The wing of our microrobot pitches on a strip of film 0.0127 mm thick and 2.15 mm long. Design the rigid leaf that clamps the film's upper part. One goes on each side of the film, and the front one is glued to the wing arm.

Datum: x from the hinge's inner end toward the tip, y up from the hinge line. The leaves below the line have their edge at y = −0.04. Adhesive between leaf and film is 0.0125 mm thick. The wing should pitch freely to 60 degrees each way and stop there.

The arm is a flat carbon plate above y = 0.2. It starts inboard of x = 0, and its top edge slopes from x = 0.25, y = 0.775 down to x = 1.5, y = 0.2. Air load on the wing is 2.5 mN and its inertia 14 mN, at 400 Hz. The leaf swings with the arm, so keep it small. Yearly need: 160.

The leaf's edge also serves as the stop, so thickness and gap are chosen together. In 0.05 mm carbon laminate the outer face lies 0.069 mm from the film's middle. The film bends in an arc as long as the gap, and the corners meet when the arc's radius is down to 0.069 mm. With the edge at y = +0.04, as far from the hinge line as the lower one at −0.04, the gap would be 0.08 mm and the corners would meet at 0.08 / 0.069 = 1.16 rad, about 66 degrees: 6 degrees too late. So the leaf's lower edge is at y = +0.032. The gap is then 0.072 mm, and the corners meet at 0.072 / 0.069 = 1.04 rad, or 60 degrees. No separate stop is needed.

Along the hinge the leaf runs the full 2.15 mm, so the film is clamped evenly.

Above, it follows the arm. Its top edge is at y = 0.65 over the first 0.7 mm, then slopes down to y = 0.2 at the outer end, where there is no arm left to glue to. The overlap with the arm, about 0.45 mm², takes the glue. The slope also takes away mass at the larger radius.

It is laser-cut in a ply and pinned before pressing, because the 0.072 mm gap can't be set by hand.

The model, in build123d:

```python
"""Upper leaf."""

from build123d import *

HINGE_LENGTH = 2.15
LOWER_LEAF_EDGE = -0.04
HINGE_GAP = 0.072
UPPER_LEAF_EDGE = LOWER_LEAF_EDGE + HINGE_GAP
LEAF_SHEET = 0.05  # with this gap, the leaves' edges meet at 60 degrees of pitch
UPPER_LEAF_HEIGHT, UPPER_LEAF_FLAT, UPPER_LEAF_END = 0.65, 0.7, 0.2
UPPER_EDGE = [(HINGE_LENGTH, UPPER_LEAF_END), (UPPER_LEAF_FLAT, UPPER_LEAF_HEIGHT), (0, UPPER_LEAF_HEIGHT)]
points = [(0, UPPER_LEAF_EDGE), (HINGE_LENGTH, UPPER_LEAF_EDGE), *UPPER_EDGE]
sheet = LEAF_SHEET

with BuildPart() as ply:
    with BuildSketch():
        Polygon(*points, align=None)
    extrude(amount=sheet / 2, both=True)

result = ply.part
```
